The front of a robot's camera case, from which the whole camera hangs on its hinge. Datum: middle of the case's lower front edge; x sideways, y up, depth rearward from the front face.

- Closes an opening from x −31.5 to 31.9 and y 1.5 to 43.5, flush with the front.
- Circuit board at 7 mm depth, to be clamped against the case. M2 countersunk screws pass through cover and board at x −18 and 28, y 5.5 and 39.5.
- Lens barrel 7 mm across at (9, 31), ending at 0.8 mm depth.
- Connectors stay open to the front: x −13.5 to −5.5, y 2.8 to 6.8; and x 7.3 to 19.7, y 2.2 to 8.
- Steel hinge leaf on the front, with M3 screws at x 0.5, y 5 and 15. They are undone in service.
- Load: 25 N down on the case's top, at x 8.5 and 5.3 mm depth.

2,500 a year.

The hand load reaches the hinge through this cover. It pulls on the leaf's screws with 25 × 5.3 / 10 = 13 N and pushes them sideways with 25 × 8 / 10 = 20 N. I mould it in glass-filled nylon, which is stiff enough at a 1.5 mm wall.

Both M3 screws go into brass inserts, which survive repeated use. Their bosses are 6.6 mm across, and a 1 mm web ties them together. Four hollow bosses run back to 7 mm and press the board against the case as the M2 screws are tightened. Countersinks keep those heads level with the face.

The outline leaves 0.15 mm all round in the opening. The lens looks through an 8.4 mm hole. Two notches in the lower edge, 8.1 mm up from the datum, free the connectors. Four further 3 mm holes pierce the face. Bosses and edges have draft.

The part in CadQuery (millimetres):

```python
"""Camera cover. z points forward from the front face, so depths are negative."""

from math import radians, tan
import cadquery as cq

DRAFT = 1
M2_CLEAR = 2.2
LEAF_X = 1.5
LEAF_HOLES_Y = (5, 15)
CAMERA_W = 66
CAMERA_H = 45
CAMERA_R = 2
CAMERA_WALL = 1.5
COVER_GAP = 0.15
CAMERA_DRAFT = 0.6
CAMERA_X = 1  # the case's middle, measured from the same zero as LEAF_X
MOUNT_HOLES = [(LEAF_X - CAMERA_X, y) for y in LEAF_HOLES_Y]
CAMERA_SCREWS, CAMERA_SINK_D = [(x, y) for x in (-18, 28) for y in (5.5, 39.5)], 4.7
SPARE_HOLES, SPARE_D = [(-27, 39.5), (-27, 5.5), (-18, 21.5), (9, 21.5)], 3
LENS_AT, LENS_HOLE = (9, 31), 8.4
COVER_NOTCHES, NOTCH_TOP = [(-14.5, -4.5), (5, 24.5)], 8.1
PORT_WALL = 1.1  # the case's wall on the +x side, thinner than the others
VISION_Z = -7
INSERT_M3 = (4, 4)
INSERT_BOSS_D = 6.6


def cones(points, d, start, end, draft=DRAFT):
    """Bosses that are d across at start and narrow toward end."""
    tip = d / 2 - abs(end - start) * tan(radians(draft))
    boss = cq.Solid.makeCone(d / 2, tip, abs(end - start), cq.Vector(0, 0, start), cq.Vector(0, 0, end - start))
    return cq.Workplane("XY").pushPoints(points).eachpoint(lambda loc: boss.moved(loc), True)


def camera_block(inset, start, end, right_inset):
    """A rounded rectangle at height start that narrows on its way to end."""
    left, right = inset - CAMERA_W / 2, CAMERA_W / 2 - right_inset
    outline = (
        cq.Sketch()
        .push([((left + right) / 2, CAMERA_H / 2)])
        .rect(right - left, CAMERA_H - 2 * inset)
        .reset()
        .vertices()
        .fillet(max(CAMERA_R - inset, 0.6))
    )
    return cq.Workplane("XY", origin=(0, 0, start)).placeSketch(outline).extrude(end - start, taper=CAMERA_DRAFT)


(x, low), (_, high) = MOUNT_HOLES
# web between the hinge's bosses
web = (
    cq.Workplane("XY", origin=(x, (low + high) / 2, -CAMERA_WALL))
    .rect(1, high - low)
    .extrude(CAMERA_WALL - INSERT_M3[1], taper=DRAFT)
)

cover = (
    camera_block(CAMERA_WALL + COVER_GAP, 0, -CAMERA_WALL, right_inset=PORT_WALL + COVER_GAP)
    .union(cones(CAMERA_SCREWS, 4.8, -CAMERA_WALL, VISION_Z))
    .union(cones(MOUNT_HOLES, INSERT_BOSS_D, -CAMERA_WALL, -INSERT_M3[1] - 0.5))
    .union(web)
)

cover = cover.pushPoints([LENS_AT]).circle(LENS_HOLE / 2).cutBlind(-CAMERA_WALL)
cover = cover.pushPoints(SPARE_HOLES).circle(SPARE_D / 2).cutBlind(-CAMERA_WALL)
for left, right in COVER_NOTCHES:
    cover = (
        cover.pushPoints([((left + right) / 2, NOTCH_TOP / 2)])
        .rect(right - left, NOTCH_TOP)
        .cutBlind(-CAMERA_WALL)
    )

cover = (
    cover.pushPoints(CAMERA_SCREWS)
    .cskHole(M2_CLEAR, CAMERA_SINK_D, 90, depth=CAMERA_WALL)
    .cut(cones(CAMERA_SCREWS, M2_CLEAR, -CAMERA_WALL, VISION_Z, -DRAFT))
    .cut(cones(MOUNT_HOLES, INSERT_M3[0], 0, -INSERT_M3[1] - 0.5, 0.6))
)

result = cover
```
